Solder wire, 0.8 mm thick, runs between a driven wheel and an idler; this is the idler's rim. It turns on a ball bearing of 3 × 10 × 4 mm, whose axis lies 7.4 mm from the wire's centre and whose rear face stands 2 mm in front of the lever that carries it. The wire passes 2.1 mm in front of that rear face. The rim must roll along with soft, flux-cored wire, under a radial force of 16 N, or 41 N with the thickest wire. It must not touch the lever or the bearing's inner ring. Demand is 400 a year.

The wire's place fixes the outside at 14 mm, which leaves 2 mm of wall round the bearing. I turn the ring from C45 and knurl its rim; steel keeps the knurl's edges longer than aluminium would.

It is 6 mm wide, so the wire runs close to the middle of the rim. The seat is bored to 10.02 mm and 5 mm deep, and the bearing is held in it with retaining compound. A press fit in so thin a ring could tighten the small bearing.

At the rear a lip 1 mm thick stops the bearing. Its 8.5 mm opening touches only the outer ring. The lip stands 1 mm behind the bearing, and that still leaves 1 mm of air to the lever.

CAD program (CadQuery, mm):

```python
"""Pinch wheel. z = 0 is the rear of the lip, 1 mm behind the bearing's rear face, and +z points to the front, away from the lever. The knurled rim is drawn smooth."""

import cadquery as cq

SLIP = 0.04  # half of it is added to the bearing's diameter for the bore of its seat
PINCH_WHEEL_D = 14
WHEEL_W = 6
PINCH_BEARING = (3, 10, 4, 5.2)
LIP_D = 8.5
SEAT_DEPTH = 5
EDGE = 0.2

# Wheel with the bearing's seat open to the front
wheel = (
    cq.Workplane("XY")
    .circle(PINCH_WHEEL_D / 2)
    .extrude(WHEEL_W)
    .faces(">Z")
    .workplane()
    .hole(PINCH_BEARING[1] + SLIP / 2, SEAT_DEPTH)
    .faces("<Z or >Z")
    .edges()
    .chamfer(EDGE)
)

# Bore through the lip, chamfered at both ends
result = (
    wheel.faces("<Z")
    .workplane()
    .hole(LIP_D)
    .edges(cq.selectors.RadiusNthSelector(0))
    .chamfer(EDGE)
)
```
